- The pivot of a folding drone arm; it is turned by hand several times a day and must come out with ordinary keys when an arm is replaced.
- It passes through two aluminium ears, each 8 mm thick with a reamed 10 mm hole, 66 mm over their outer faces.
- Between them the arm turns on two bronze-PTFE bushes, 10.03 mm in the bore. The middle of each bush lies 13 mm inside the middle of its ear.
- The ears must not be squeezed together: the arm needs its 0.3 mm of end play.
- Worst case: 207 N m of bending from the rotor's thrust, all taken by this pin.
- Fertiliser, spray and water reach it.
- 40,000 a year.

Over the 58 mm between the ears' middles, 207 N m becomes 3.6 kN at each ear. Carried 13 mm in to the bush, that bends the pin with 47 N m, or about 480 MPa on a 10 mm shank. Plain stainless would yield, so I take bolt steel hardened to class 10.9, which yields near 940 MPa.

Forty thousand headed pins with a thread at the end are bolt-maker's work: cold-headed, thread rolled, hardened, then only the shank ground, to 9.97 mm. Nickel plating protects it and leaves about 0.04 mm of play in the bushes.

The shank is 66 mm long, so it ends level with the ears, and steps down to an M8 thread 14 mm long. A locknut holds there without being tight: it is only run up until it touches its washer, so the ears aren't squeezed and the arm keeps its end play. The 16 mm head is 5 mm high with a 5 mm hexagon socket.

The part in FreeCAD (millimetres):

```python
"""Hinge pin."""

import math
import FreeCAD as App
import Part
from FreeCAD import Vector

FORK_HIGH = 66
HINGE_D = 10

PIN_HEAD, PIN_THREAD, PIN_SOCKET, PIN_PLAY = (16, 5), 14, (5, 3), 0.03


def turned(profile):
    """Revolves (radius, z) points about z."""
    points = [Vector(x, 0, z) for x, z in profile]
    face = Part.Face(Part.makePolygon(points + points[:1]))
    return face.revolve(Vector(0, 0, 0), Vector(0, 0, 1), 360)


def make_hinge_pin():
    r, (head, high), end = (HINGE_D - PIN_PLAY) / 2, PIN_HEAD, -FORK_HIGH - PIN_THREAD
    p = turned([(0, high), (head / 2 - 1, high), (head / 2, high - 1), (head / 2, 0), (r, 0), (r, -FORK_HIGH), (4, -0.5 - FORK_HIGH), (4, end + 0.8), (3.2, end), (0, end)])
    corner = PIN_SOCKET[0] / 2 / math.cos(math.pi / 6)
    points = [Vector(corner * math.cos(i * math.pi / 3), corner * math.sin(i * math.pi / 3), high) for i in range(6)]
    socket = Part.Face(Part.makePolygon(points + points[:1])).extrude(Vector(0, 0, -PIN_SOCKET[1]))
    return p.cut(socket)


result = make_hinge_pin()
Part.show(result)
```
